Both rails of a robot track need shielding from spatter and dust over 4 m a side, with four equal covers in a row at 1,000 mm pitch. That makes 480 a year. Datum is the outer face of the bed's side wall and its top edge. Supports at both ends of each cover have their top face at 180.5 mm, with M5 threads 50 and 102 mm inward, 20 mm from the pitch line. The wall has M5 threads 13 mm below its top edge, at mid-length and 410 mm either side.

Parts of the carriage pass underneath up to 152 mm high, and others overhead from 192 mm. A bracket on the carriage passes 180 mm inward. On one side, arms on the carriage also hang down outside the wall, 9 mm off its face. People lean a hand on the covers, about 100 N.

The cover lives in a 40 mm gap between moving parts, so it has to be thin and still stiff. I use 1.5 mm S235, laser-cut with its holes, folded three times and powder coated. The cut edges are dressed with a flap disc before coating, as hands rest on them.

The top lies at 182 mm, 10 mm below what passes overhead, which leaves room for low button heads. It reaches 168 mm inward, 12 mm short of the passing bracket. A 22 mm lip turned down along that edge stiffens the metre between supports, and ends 8 mm above the carriage parts below. With the lip, I estimate that a 100 N push at mid-length sags the edge by 2 to 3 mm.

The outer top corner is a 10 mm sloping fold. The skirt comes down 32 mm over the wall and covers the joint. It stands 1.5 mm out from the wall, 7.5 mm clear of the passing arms.

Length is 998 mm, so neighbours have a 2 mm gap. The seven holes are 6.6 mm for M5 screws, to take up the spread of a welded bed. The hole pattern is symmetrical, so one piece serves both sides.

CAD program (CadQuery, mm):

```python
"""Cover.

x = 0 is the outer face of the bed's side wall, with x pointing outward; y = 0 is mid-length; z = 0 is the cover's top, 182 mm above the wall's top edge.
SIDE_X, COVER_X and COVER_SCREW_XS count from the bed's middle; COVER_Z, SKIRT_Z and SKIRT_SCREW_Z count from the floor.
"""

import math

import cadquery as cq

BED_L = 4000
SIDE_X = 520  # outer face
COVER_T, COVER_N, COVER_GAP = 1.5, 4, 2
COVER_PITCH = BED_L / COVER_N
COVER_Z, COVER_X, COVER_LIP, COVER_CHAMFER, SKIRT_Z = 402, 352, 22, 10, 188
COVER_SCREW_XS, COVER_SCREW_END = (418, 470), 20
SKIRT_SCREW_Z, SKIRT_SCREW_YS = 207, (-410, 0, 410)
CLEARANCE = {4: 4.5, 5: 5.5, 6: 6.6, 8: 9, 10: 11, 12: 13.5, 16: 17.5}
SIDES = (1, -1)
COVER_TOP_HOLES = [(x - SIDE_X, s * (COVER_PITCH / 2 - COVER_SCREW_END)) for x in COVER_SCREW_XS for s in SIDES]
COVER_SKIRT_HOLES = [(y, SKIRT_SCREW_Z - COVER_Z) for y in SKIRT_SCREW_YS]


def bend_radius(thickness):
    return thickness if thickness < 6 else 1.5 * thickness


# The section's sharp corners, in the XZ plane
LIP_X = COVER_X - SIDE_X
SKIRT_END = SKIRT_Z - COVER_Z
MITRE = COVER_T / 2 * math.tan(math.radians(22.5))
BEND_X = COVER_T / 2 - COVER_CHAMFER
BEND_Z = -COVER_T / 2 - COVER_CHAMFER
OUTSIDE = [(LIP_X, -COVER_LIP), (LIP_X, 0), (BEND_X + MITRE, 0), (COVER_T, BEND_Z + MITRE), (COVER_T, SKIRT_END)]
INSIDE = [(0, SKIRT_END), (0, BEND_Z - MITRE), (BEND_X - MITRE, -COVER_T),
          (LIP_X + COVER_T, -COVER_T), (LIP_X + COVER_T, -COVER_LIP)]

# Edges at the bends, clear of the strip's two ends
bends = cq.selectors.BoxSelector((LIP_X - 1, -1, -COVER_LIP + 1), (COVER_T + 1, 1, 1))
inner_bends = cq.selectors.BoxSelector(
    (LIP_X + COVER_T / 2, -1, -COVER_LIP + 1), (COVER_T / 4, 1, -0.75 * COVER_T)
)

cover = (
    cq.Workplane("XZ")
    .polyline(OUTSIDE + INSIDE)
    .close()
    .extrude((COVER_PITCH - COVER_GAP) / 2, both=True)
)
cover = cover.edges("|Y").edges(bends - inner_bends).fillet(bend_radius(COVER_T) + COVER_T)
cover = cover.edges("|Y").edges(inner_bends).fillet(bend_radius(COVER_T))

# Screw holes in the top and the skirt
cover = (
    cover.copyWorkplane(cq.Workplane("XY"))
    .pushPoints(COVER_TOP_HOLES)
    .hole(CLEARANCE[6], COVER_T)
    .copyWorkplane(cq.Workplane("YZ", origin=(COVER_T, 0, 0)))
    .pushPoints(COVER_SKIRT_HOLES)
    .hole(CLEARANCE[6], COVER_T)
)

result = cover
```
